In a rotary liquid valve a stem turns a soft disc-shaped rotor and presses it on its seat with 205 N, while the motor can put in 0.26 N m when it stalls. Distances run back from the rotor's rear face: the rotor, 15.8 mm across, has a slot 3 mm wide and 2 deep, its middle 1.5 mm off the axis; a housing of 16 mm bore ends at a web at 3 mm with a 10 mm hole; a lip seal for an 8 mm shaft fills 4.5 to 8.5; a 625 bearing (5 mm bore, 5 wide) starts at 10 and brings the thrust; and a motor coupling begins at 30.8 with a slot 7 deep, parallel to the rotor's slot and reaching 2.55 mm from the axis to the side where that slot lies and 1.05 to the other. The stem enters from the rotor's side through the fitted seal, buffers can reach it, and 150 a year are needed.

Thrust, sealing and drive all sit on one axis, so I turn the stem from stainless steel 316L, mill its two ends and passivate it. 303 would cut faster, but its sulphides pit in salty buffers even when passivated, and a pitted collar wears the lip and leaks. 316L has little sulphur, and molybdenum against pitting; at 150 a year its slower turning costs little.

The front is a 15 mm disc, 2 mm thick, which spreads the 205 N over the soft rotor and stays 1 mm off the web. A tongue 2.95 mm wide and 1.8 high, 1.5 mm off centre, fits the rotor's slot in one position only and doesn't touch its bottom.

The 8 mm collar runs in the seal. Its last 1.5 mm taper to 7 mm and open the lip as the stem goes in. The bearing bears on the shoulder there, from 5.6 mm outward because its bore has a 0.3 mm chamfer: 205 N on 13.9 mm² is 15 MPa, which is little for the steel. Its seat is 5.006 mm, a light press.

Behind it the shaft is 4.98 mm. The last 7 mm have one flat, parallel to the tongue and 1 mm from the axis on the side away from it, so the blade slides into the coupling one way round.

The part in CadQuery (millimetres):

```python
"""Valve stem, stainless steel 316L. z runs back along its axis, and the rotor's rear face lies at z = -3."""

import cadquery as cq

LEAD_IN, EDGE = 0.4, 0.3
B625_BORE, B625_W = 5, 5
B625_SHAFT = B625_BORE + 0.006
SEAT_DEPTH = 8
ROTOR_T = 5
KEY_W = 2.95
KEY_DEPTH = 2
KEY_OFFSET = 1.5
STEM_DISC_D, STEM_DISC_T, STEM_COLLAR, STEM_D, STEM_END, STEM_TAPER = 15, 2, 8, 4.98, 34.5, 1.5
BLADE_L = 7
BLADE_FLAT = 1
DISC_Y = ROTOR_T - SEAT_DEPTH
WEB_Y = DISC_Y + STEM_DISC_T + 1
WEB_T = 1.5
LIP_SEAL_W = 4
LIP_SEAL_Y = WEB_Y + WEB_T
LIP_SEAL_SUNK = 0.5
CUP_STEP, BEARING_FLOAT = LIP_SEAL_Y + LIP_SEAL_W + LIP_SEAL_SUNK, 1  # bearing and stem are free to follow the rotor's wear by so much
VALVE_BEARING_Y = CUP_STEP + BEARING_FLOAT
KEY_END = DISC_Y - KEY_DEPTH + 0.2
DISC_TOP = DISC_Y + STEM_DISC_T

# half section: (radius, z)
STEM = [
    (0, KEY_END),
    (STEM_DISC_D / 2 - EDGE, KEY_END),
    (STEM_DISC_D / 2, KEY_END + EDGE),
    (STEM_DISC_D / 2, DISC_TOP - EDGE),
    (STEM_DISC_D / 2 - EDGE, DISC_TOP),
    (STEM_COLLAR / 2, DISC_TOP),
    (STEM_COLLAR / 2, VALVE_BEARING_Y - STEM_TAPER),
    ((STEM_COLLAR - 1) / 2, VALVE_BEARING_Y),
    (B625_SHAFT / 2, VALVE_BEARING_Y),
    (B625_SHAFT / 2, VALVE_BEARING_Y + B625_W),
    (STEM_D / 2, VALVE_BEARING_Y + B625_W + 1),
    (STEM_D / 2, STEM_END - LEAD_IN),
    (STEM_D / 2 - LEAD_IN, STEM_END),
    (0, STEM_END),
]

stem = cq.Workplane("XZ").polyline(STEM).close().revolve(360, (0, 0), (0, 1))

# the key: a tongue of width KEY_W across x
key_sides = (
    cq.Workplane("XY", origin=(-KEY_OFFSET, 0, KEY_END))
    .pushPoints([(side * (KEY_W / 2 + 10), 0) for side in (-1, 1)])
    .rect(20, 40)
    .extrude(DISC_Y - KEY_END)
)

# the blade: takes off what lies beyond x = BLADE_FLAT
blade_side = cq.Workplane("XY", origin=(BLADE_FLAT, 0, STEM_END - BLADE_L)).box(
    20, 40, BLADE_L, centered=(False, True, False)
)

result = stem.cut(key_sides).cut(blade_side)
```
